Chains pull a robot's axle bearings sideways, and the bearing housings have loose bolt holes. A small part at each bolt has to keep the housing where its studs are.

Measured from the housing's mounting face:
1. The bolt hole is 7 mm across, through a flange 6.5 mm thick.
2. An M5 stud stands in the hole and projects at least 22 mm.
3. The housing's central boss is 13 mm high and 42 mm across; each stud stands 26.5 mm from its middle. On half the housings a flat 1 mm plate lies across the boss and over both studs, and must not be bent when the M5 nuts are tightened.
4. The nuts must clamp the flange itself.
5. The housing may shift by no more than 0.2 mm in all.
6. A housing with its two studs sees up to 1.2 kN sideways. Mud and water reach it.

Needed: 640 a year.

An M5 stud in a 7 mm hole leaves 2 mm of play, so I fill the hole with a bush. It is turned from stainless 303, which cuts freely and stands the wet; at 640 a year it is quick bar work.

The shank is 6.95 mm outside and 4.95 inside. Stud threads can run up to 0.17 mm under 5 mm, so the bore is 0.12 over the thinnest, 4.83 mm. Play is 0.05 in the housing and 0.12 on such a stud, 0.17 mm in all. That leaves 0.03 for tolerances, and the limit is still to be tested on these studs. A bore of 5.1, which slips over a stud of full 5 mm, would leave 0.32 mm on the thinnest and miss the limit of 0.2 by 0.12. The bush must also slip over the thickest, so any stud over 4.93 mm must be sorted out before the studs are pressed in. One lot of studs must be measured before the bushes are turned, to see how many that costs. The shank is 6 mm long in a 6.5 mm flange, so it never touches the mounting face, and the nut's force goes through the head into the flange.

The head is 10 mm across, which clears the boss by 0.5 mm, and 6.5 mm high. Its top therefore stands 13 mm above the mounting face, level with the boss, and the plate lies flat over both.

If friction failed, half of 1.2 kN would press on 6.95 × 6 mm of shank, about 14 MPa. A small chamfer leads the shank into the hole.

CAD program (CadQuery, mm):

```python
"""Dowel bush. Fills a housing's bolt hole round its stud; its head stands level with the boss. The origin is under the head."""

import cadquery as cq

BEARING_HOLE = 7
BEARING_FLANGE = 6.5
BEARING_BOSS = 13
STUD_MIN = 4.83  # over the thread of the thinnest M5 stud; those over 4.93 are sorted out
BUSH_D, BUSH_BORE, BUSH_HEAD_D = BEARING_HOLE - 0.05, STUD_MIN + 0.12, 10  # play: 0.05 in the housing, 0.12 on the thinnest stud and less on a thicker one
BUSH_L, BUSH_HEAD = BEARING_FLANGE - 0.5, BEARING_BOSS - BEARING_FLANGE

bore, r, head = BUSH_BORE / 2, BUSH_D / 2, BUSH_HEAD_D / 2
bush = (
    cq.Workplane("XZ")
    .polyline([(bore, -BUSH_L), (r - 0.3, -BUSH_L), (r, 0.3 - BUSH_L), (r, 0), (head, 0), (head, BUSH_HEAD), (bore, BUSH_HEAD)])
    .close()
    .revolve(360, (0, 0), (0, 1))
)

result = bush
```
